- Dry can for the motors and battery of a pool robot, 2 m deep in chlorinated water. 30,000 a year.
- Datum: centre of its open rim; depths run down, in mm.
- Lid: six 3.5 screws on radius 67.5, O-ring 116 x 3; it must fit one way only.
- Two pump cartridges enter from opposite sides on one level axis, 45 deep. Their flanges seat 77 from the centre. Spigot 47.2 diameter with an O-ring 47 x 3; four 3.5 screws on radius 35.5, at 45°.
- Motors: 42 diameter, tails ending 7 from the centre, to be supported.
- Battery: 68 x 57 x 38, underside 22 deep. Its carrier has two 3 mm screws at (±44, 3).
- Below: filter ribs rise to 77.5 deep and push up with 385 N at most when clogged.
- Water pressure 20 kPa; motors warm the air inside.

A leak ends this product, so the can is one moulding with only three openings. PC-ABS is stiff, stays true round the seals and stands the motors' warmth. Walls are 3 mm, and the floor is thicker, where the filter pushes. The ports are 2.7 mm round their O-rings but 5 mm just farther in, so they cool last and may sink there, and could pull the sealing bores out of round. The slides' cores need water cooling, and the 51.8 bores must be measured for size and roundness on the first shots.

The lid's O-ring lies in a groove 2.3 deep, which squeezes its 3 mm cord by 23 %. Each port gives its O-ring the same squeeze: its bore of 51.8 leaves 2.3 round the spigot. A 20° lead-in takes the ring in without cutting it. Slides form the ports, so no parting line crosses their sealing bores.

Lid screws stand outside the O-ring, in bosses on six lugs. A small key beside the rim sets the lid's position.

Inside, four ribs carry the battery and two saddles the motors' tails. The carrier's posts are cored from below, which keeps their walls thin, and stay closed toward the dry side.

The part in CadQuery (millimetres):

```python
"""Sealed housing. Z points up, and the centre of the open rim lies at z = 170; the pumps' axis runs along Y."""

import math
import cadquery as cq

DRAFT = 1  # usual draft, degrees
RIB_DRAFT = 0.6
WALL = 3
JET_Z = 125
CAN_R, CAN_FLOOR, CAN_RIM, FLANGE_R, FLANGE_T = 58, 93, 170, 64.5, 4.4
LID_SCREW_R = 67.5
LID_SCREWS = 6
PORT_Y, PORT_R, PORT_SCREW_R = 77, 23.7, 35.5
GLAND_R = 25.9
GLAND_L = 6.2
GLAND_LEAD = 2.2
MOTOR_D = 42
PACK_Z = 148
CARRIER_SCREW_X, CARRIER_SCREW_Y = 44, 3  # off centre, so that the carrier fits one way only
PILOT = 2.9
SMALL_PILOT = 2.5


def tan(angle):
    return math.tan(math.radians(angle))


def polar(r, angle):
    return r * math.cos(math.radians(angle)), r * math.sin(math.radians(angle))


def turn(angle):
    return cq.Location((0, 0, 0), (0, 0, 1), angle)


def spots(points):
    return [cq.Location((x, y, 0)) for x, y in points]


def placed(body, places):
    """Copies of a body, one at each place."""
    return cq.Workplane().newObject([body.val().moved(place) for place in places])


ENDS = [turn(0), turn(180)]
JET = cq.Location(cq.Plane((0, 0, JET_Z), (-1, 0, 0), (0, 1, 0)))  # z outward along a pump's axis, y up
JETS = [end * JET for end in ENDS]

PORT_SCREWS = [polar(PORT_SCREW_R, a) for a in (45, 135, 225, 315)]
CARRIER_SCREWS = [(side * CARRIER_SCREW_X, CARRIER_SCREW_Y) for side in (-1, 1)]
LID_EARS = [polar(LID_SCREW_R, 360 / LID_SCREWS * k) for k in range(LID_SCREWS)]


def turned(*points):
    """An outline of (radius, z), turned about Z."""
    return cq.Workplane("XZ").polyline(points).close().revolve(360, (0, 0, 0), (0, 1, 0))


def post(d, z0, z1, draft=DRAFT):
    """A round post, d across at z0, that narrows toward z1."""
    return turned((0, z0), (d / 2, z0), (d / 2 - abs(z1 - z0) * tan(draft), z1), (0, z1))


def block(w, l, z0, z1, draft=DRAFT, r=0):
    """A block, w by l at z0, that narrows toward z1 (or widens, with a negative draft)."""
    if draft < 0:
        grow = abs(z1 - z0) * tan(-draft)
        return block(w + 2 * grow, l + 2 * grow, z1, z0, -draft, r and r + grow)
    outline = cq.Sketch().rect(w, l)
    if r:
        outline = outline.vertices().fillet(r)
    body = cq.Workplane("XY").placeSketch(outline).extrude(abs(z1 - z0), taper=draft)
    if z1 < z0:
        body = body.rotate((0, 0, 0), (1, 0, 0), 180)
    return body.translate((0, 0, z0))


def can_form(t):
    return turned((0, CAN_FLOOR + t * 1.2), (CAN_R - 4 - t * 0.4, CAN_FLOOR + t * 1.2), (CAN_R - 1.3 - t, CAN_FLOOR + 3 + t * 0.6),
                  (CAN_R - t, CAN_RIM + t), (0, CAN_RIM + t))


def port_bore():
    """A pump cartridge's spigot enters this; a lead-in of 20 degrees takes its O-ring into the gland."""
    floor, mouth = PORT_Y - GLAND_L, GLAND_R + GLAND_LEAD * tan(20)
    return turned((0, 44), (PORT_R - 0.3, 44), (PORT_R, floor), (GLAND_R, floor), (GLAND_R, PORT_Y - GLAND_LEAD), (mouth, PORT_Y),
                  (mouth, PORT_Y + 1), (0, PORT_Y + 1))


LID_KEY = turn(180 / LID_SCREWS) * cq.Location((FLANGE_R + 0.2, 0, 0))  # the lid fits one way only


def lid_lug(z0, z1):
    """It carries one of the lid's screws beyond the flange."""
    return block(17, 13, z0, z1, r=3).translate((LID_SCREW_R - 4, 0, 0))


def make_housing():
    lid_turns = [turn(360 / LID_SCREWS * k) for k in range(LID_SCREWS)]
    port_screws = [jet * spot for jet in JETS for spot in spots(PORT_SCREWS)]
    port_ribs = [jet * turn(a) * cq.Location((PORT_SCREW_R - 5, 0, 0)) for jet in JETS for a in (45, 135, 225, 315)]

    can = can_form(0).union(post(2 * FLANGE_R, CAN_RIM, CAN_RIM - FLANGE_T))
    for z in (CAN_RIM + WALL, CAN_RIM - FLANGE_T):
        can = can.union(placed(block(2.6, 4, CAN_RIM, z), [LID_KEY]))
    can = (
        can
        .union(placed(lid_lug(CAN_RIM, CAN_RIM - FLANGE_T), lid_turns))
        .union(placed(post(8.2, CAN_RIM, CAN_RIM - 13).translate((LID_SCREW_R, 0, 0)), lid_turns))
        .union(placed(block(10, 2.4, CAN_RIM, CAN_RIM - 13).translate((LID_SCREW_R - 7, 0, 0)), lid_turns))
        .union(placed(post(2 * GLAND_R + 5.4, PORT_Y, 40, -RIB_DRAFT), JETS))
        .union(placed(post(7, PORT_Y, 42, -RIB_DRAFT), port_screws))
        .union(placed(block(6, 1.8, PORT_Y - 1, 42, -RIB_DRAFT), port_ribs))
        .cut(can_form(WALL))
    )

    # the battery lies on four ribs, the motors' tails on two saddles, and the carrier on two hollow posts
    for y in (-36, 36):
        rib = block(1.6, 32, PACK_Z, CAN_FLOOR + 1, -0.5).translate((27, y, 0)).intersect(can_form(WALL / 2))
        can = can.union(placed(rib, ENDS))
    saddle = (
        block(54, 1.8, JET_Z - 12, CAN_FLOOR + 1, -RIB_DRAFT)
        .translate((0, 26, 0))
        .cut(placed(post(MOTOR_D + 0.6, 20, 30, 0), [JET]))
    )
    return (
        can
        .union(placed(saddle, ENDS))
        .cut(placed(port_bore(), JETS))
        .cut(placed(post(PILOT, PORT_Y, PORT_Y - 25, RIB_DRAFT), port_screws))
        .union(placed(post(7.4, PACK_Z, CAN_FLOOR + 1, -1.6), spots(CARRIER_SCREWS)))
        .cut(placed(post(5, PACK_Z - 11, CAN_FLOOR - 1, -DRAFT), spots(CARRIER_SCREWS)))
        .cut(placed(post(SMALL_PILOT, PACK_Z, PACK_Z - 8, RIB_DRAFT), spots(CARRIER_SCREWS)))
        .cut(turned((58.05, CAN_RIM - 2.3), (61.9, CAN_RIM - 2.3), (62, CAN_RIM), (57.95, CAN_RIM)))  # for the O-ring 116 x 3
        .cut(placed(post(PILOT, CAN_RIM, CAN_RIM - 11.5, RIB_DRAFT), spots(LID_EARS)))
    )


result = make_housing()
```
